When a machine's power feed is blocked, this gear must slip on its shaft instead of forcing the train. It is clamped between the two friction linings of a hub, which bear from 45 to 68 mm diameter, take a plate 14 mm thick and are set to slip at 19 N m. The hub's seat for it measures 44.94 mm. It drives an idler of 78 teeth, module 2.5 and 20 degree pressure angle, 18 mm wide, whose axis lies 187.5 mm away. Everything runs in oil mist. One goes into each of 60 machines a year.

The centre distance fixes the teeth: 2 x 187.5 / 2.5 - 78 = 72, so the gear is 185 mm over its tips. The hub fixes the thickness at 14 mm, which lies within the idler's 18 mm face.

Tooth load is small: 19 N m / 0.09 m = 211 N, or about 14 MPa at the tooth root. Wear and friction matter more than strength. I use 20MnCr5, hobbed and case-hardened, so that neither teeth nor clamped faces score when the gear slips.

The gear is a flat disc with no boss or keyway, because the linings alone may drive it. Both faces are ground, so the linings bear evenly and the slip torque stays steady. The 45 mm bore is ground too and has 0.06 mm of clearance on its seat: enough to turn freely, yet close enough to keep the mesh true.

CAD program (CadQuery, mm):

```python
"""Feed driving gear."""

from math import acos, cos, degrees, pi, radians, sin, tan
import cadquery as cq

SLIP_SEAT = 45
SLIP_GEAR = (9, 23)
FEED_M = 2.5
DRIVER_TEETH = 72
PRESSURE = radians(20)
BACKLASH = 0.08


def polar(r, angle):
    return r * cos(radians(angle)), r * sin(radians(angle))


def half_tooth(m, z, r, backlash=BACKLASH):
    """Half the angle that a 20 degree involute tooth takes at radius r, less its share of the backlash."""
    base = m * z / 2 * cos(PRESSURE)
    rolled = acos(base / max(r, base))
    return (pi / 2 - backlash / 2) / z + tan(PRESSURE) - PRESSURE - tan(rolled) + rolled


m = FEED_M
z = DRIVER_TEETH
root, tip = m * (z / 2 - 1.25), m * (z / 2 + 1)
middle = (root + tip) / 2


def flank(r, side, tooth=0):
    return polar(r, 360 * tooth / z + side * degrees(half_tooth(m, z, r)))


# A toothed outline with one tooth on +x.
outline = cq.Workplane("XY", origin=(0, 0, min(SLIP_GEAR))).moveTo(*flank(root, -1))
for k in range(z):
    outline = (
        outline
        .threePointArc(flank(middle, -1, k), flank(tip, -1, k))
        .threePointArc(polar(tip, 360 * k / z), flank(tip, 1, k))
        .threePointArc(flank(middle, 1, k), flank(root, 1, k))
        .threePointArc(polar(root, 360 * (k + 0.5) / z), flank(root, -1, k + 1))
    )

gear = (
    outline.close()
    .extrude(max(SLIP_GEAR) - min(SLIP_GEAR))
    .faces(">Z").workplane(origin=(0, 0, 0))
    .hole(SLIP_SEAT)
)

result = gear
```
